- Covers the live upper ends of a panelboard's three bus bars, below the conduits where branch wires enter. 12,000 a year.
- Datum: centreline, top of the breaker stack, front face of the two mounting rails.
- Bars: centres at 0 and ±52.4 mm, 31.75 wide, from 2.5 to 8.85 in front, ending 7 above. Other parts hold them within 0.15 mm sideways against fault forces.
- Plastic ridges that breakers clip to end at the datum, 89 mm out. The top breaker's foot, its lower edge 12 in front, must not slide off upward.
- Mounting rails: 2 mm flanges, edges 99 mm out. M5 screws enter from the front, 106 out and 13 up. Behind each flange lies a 1.5 mm bracket foot with a collar 5.7 across and 1.4 long. The brackets' uprights begin 96 out.
- Insulating, flame-retardant; warm, dusty air.

Loose wire ends hang above the bars, so each bar end needs a hood. The piece is injection moulded in flame-retardant, glass-filled PBT with 0.5° of draft.

- **Mouths:** 33.35 mm wide, 7.6 high and 8 deep. They leave about 0.8 mm beside each bar, 0.2 in front, and 1 behind it and at its end. A bar that shifts 0.15 mm in a fault never loads the hood.
- **Back wall:** each mouth has a wall 1.5 mm thick behind the bar, flush with the rails' face. Without it, the last 7 mm of each live bar would be bare toward the box's rear wall, 30 mm behind the rails' face. A loose wire end from a rear conduit can hang there and would touch it. The wall closes the mouth from behind, so a slide in the mould draws the three mouths' cores out downward.
- **Coring:** the hood is hollowed from behind and notched between the bars. Solid blocks about 19 mm wide would otherwise remain there and sink as they cool.
- **Stops:** a wall 15 mm high closes each breaker ridge. It overlaps the top breaker's foot by 3 mm.
- **Ears:** they lie 3.5 mm behind the rails' face, which is flange plus bracket foot, so one screw joins all three. A 6.2 mm seat takes the bracket's collar, and a boss 12 mm long holds the screw.
- **Width:** the body ends 94 mm out, 2 mm inside the brackets.

CAD program (FreeCAD, mm):

```python
"""Top cap. Hood over the bars' upper ends; Y = 0 at the top of the stack, Z = 0 on the rails."""

import math

import FreeCAD as App
import Part
from FreeCAD import Vector

SIDES = (-1, 1)
DRAFT = 0.5
WALL, WEB, ROOT, MOULD_PLAY = 2.5, 1.8, 0.6, 0.25
M5_PILOT = 4.2
BOSS_D, BOSS_LENGTH, BOSS_PILOT = 10, 12, 4.1
SHEET = 1.5
RAIL_THICK = 2
RAIL_SCREW_X = 106
BRACKET_ZS = (141.5, 724)
BRACKET_COLLAR = 1.4
BRACKET_SOLE = RAIL_THICK + SHEET
POLE = 19.05
ROWS = 21
STACK_Z = 511
STACK_TOP_Z = STACK_Z + ROWS * POLE / 2
BUS_PITCH, BUS_WIDTH, BUS_THICK, BUS_OVERRUN = 52.4, 31.75, 6.35, 7
BUS_XS = (-BUS_PITCH, 0, BUS_PITCH)
SKIRT = 8
CAP_HALF, CAP_LENGTH, CAP_RIM, CAP_STOP_HEIGHT = 94, 16.5, 3, 15
HOOD_HALF, HOOD_LENGTH, HOOD_ROUND, HOOD_NOTCH, HOOD_NOTCH_Y = 72, 21.5, 3, 11.5, 12
HOOD_ROOM, HOOD_MOUTH, HOOD_BACK = WALL + BUS_THICK + MOULD_PLAY, BUS_WIDTH / 2 + 0.8, 1.5


def drafted(x0, x1, y0, y1, height, z=0):
    """A moulded wall or pocket: it narrows away from z, downward if height is negative."""
    a, b, h = abs(x1 - x0) / 2, abs(y1 - y0) / 2, abs(height)
    inset = h * math.tan(math.radians(DRAFT))
    body = Part.makeWedge(-a, 0, -b, inset - b, inset - a, a, h, b, b - inset, a - inset)
    # The wedge narrows along its own Y
    turn = App.Rotation(Vector(1, 0, 0), 90 if height > 0 else -90)
    body.Placement = App.Placement(Vector((x0 + x1) / 2, (y0 + y1) / 2, z), turn)
    return body


def drafted_disc(x, y, d, depth, z):
    """A moulded boss or its pilot hole, downward from z."""
    inset = depth * math.tan(math.radians(DRAFT))
    return Part.makeCone(d / 2, d / 2 - inset, depth, Vector(x, y, z), Vector(0, 0, -1))


def along_x(y, x0, x1, height, z=0, thick=WEB):
    return drafted(x0, x1, y - thick / 2, y + thick / 2, height, z)


def along_y(x, y0, y1, height, z=0, thick=WEB):
    return drafted(x - thick / 2, x + thick / 2, y0, y1, height, z)


def rail_ear(side, y, half, drop):
    """Lug that lies drop behind a rail's face, with a boss for a screw and a seat for a bracket's collar."""
    step, wide, under, screw = half - WALL / 2, BOSS_D + 2, -drop - WALL, side * RAIL_SCREW_X
    r = BOSS_D / 2
    a, b = Vector(side * step, y - r, -drop), Vector(screw, y - r, -drop)
    c, d = Vector(screw, y + r, -drop), Vector(side * step, y + r, -drop)
    tip = Vector(screw + side * r, y, -drop)
    outline = Part.Wire([
        Part.LineSegment(a, b).toShape(),
        Part.Arc(b, tip, c).toShape(),
        Part.LineSegment(c, d).toShape(),
        Part.LineSegment(d, a).toShape(),
    ])
    lug = Part.Face(outline).extrude(Vector(0, 0, -WALL))

    ear = along_y(side * step, y - wide / 2, y + wide / 2, under - SKIRT / 2, 0, WALL)
    ear = ear.fuse(lug)
    ear = ear.fuse(drafted_disc(screw, y, BOSS_D, BOSS_LENGTH - WALL, under))
    ear = ear.fuse(along_x(y, side * step, screw, -SKIRT / 2, under))
    ear = ear.cut(drafted_disc(screw, y, BOSS_PILOT, BOSS_LENGTH, -drop))
    collar_d = M5_PILOT + SHEET + 2 * MOULD_PLAY
    seat = Part.makeCylinder(collar_d / 2, BRACKET_COLLAR + MOULD_PLAY, Vector(screw, y, -drop), Vector(0, 0, -1))
    return ear.cut(seat).removeSplitter()


CAP_SCREW_Y = BRACKET_ZS[1] - STACK_TOP_Z

top, pocket = HOOD_ROOM + WALL, BUS_PITCH - 2 * (HOOD_MOUTH + WALL)

part = drafted(-CAP_HALF, CAP_HALF, 0, CAP_LENGTH, WALL + CAP_RIM)
for side in SIDES:
    part = part.cut(drafted(side * (HOOD_HALF - 1), side * (CAP_HALF - WALL), -WALL, CAP_LENGTH - WALL, -CAP_RIM, WALL + CAP_RIM))
part = part.fuse(drafted(-HOOD_HALF, HOOD_HALF, 0, HOOD_LENGTH, top)).removeSplitter()
back = [e for e in part.Edges if e.CenterOfMass.z > top - 0.01 and e.CenterOfMass.y > HOOD_LENGTH - 1]
part = part.makeFillet(HOOD_ROUND, back)

# Cored from behind
for x in BUS_XS:
    part = part.cut(along_y(x, BUS_OVERRUN + 1 + WEB, HOOD_LENGTH - WALL, HOOD_ROOM, thick=2 * (HOOD_HALF - BUS_PITCH - WALL)))
for side in SIDES:
    part = part.cut(along_y(side * BUS_PITCH / 2, HOOD_NOTCH_Y, HOOD_LENGTH + WALL, -top, top, HOOD_NOTCH))
    part = part.cut(along_y(side * BUS_PITCH / 2, WALL, HOOD_NOTCH_Y - WALL, HOOD_ROOM, thick=pocket))

# Blends the walls that hang from the pockets' ceilings
roots = [e for e in part.Edges if all(abs(v.Z - HOOD_ROOM) < 0.001 for v in e.Vertexes)]
part = part.makeFillet(ROOT, roots)

# A slide draws the mouths' cores out downward, so they narrow upward and leave a wall behind each bar
mouth_deep = BUS_OVERRUN + 1
inset = mouth_deep * math.tan(math.radians(DRAFT))
for x in BUS_XS:
    part = part.cut(Part.makeWedge(x - HOOD_MOUTH, 0, HOOD_BACK, HOOD_BACK + inset, x - HOOD_MOUTH + inset,
                                   x + HOOD_MOUTH, mouth_deep, HOOD_ROOM, HOOD_ROOM - inset, x + HOOD_MOUTH - inset))
for side in SIDES:
    # A wall closes the end of each breaker rail
    part = part.fuse(drafted(side * (HOOD_HALF - 1), side * (CAP_HALF - WALL / 2), 0, WALL, CAP_STOP_HEIGHT))
    part = part.fuse(rail_ear(side, CAP_SCREW_Y, CAP_HALF, BRACKET_SOLE))

result = part.removeSplitter()
Part.show(result)
```
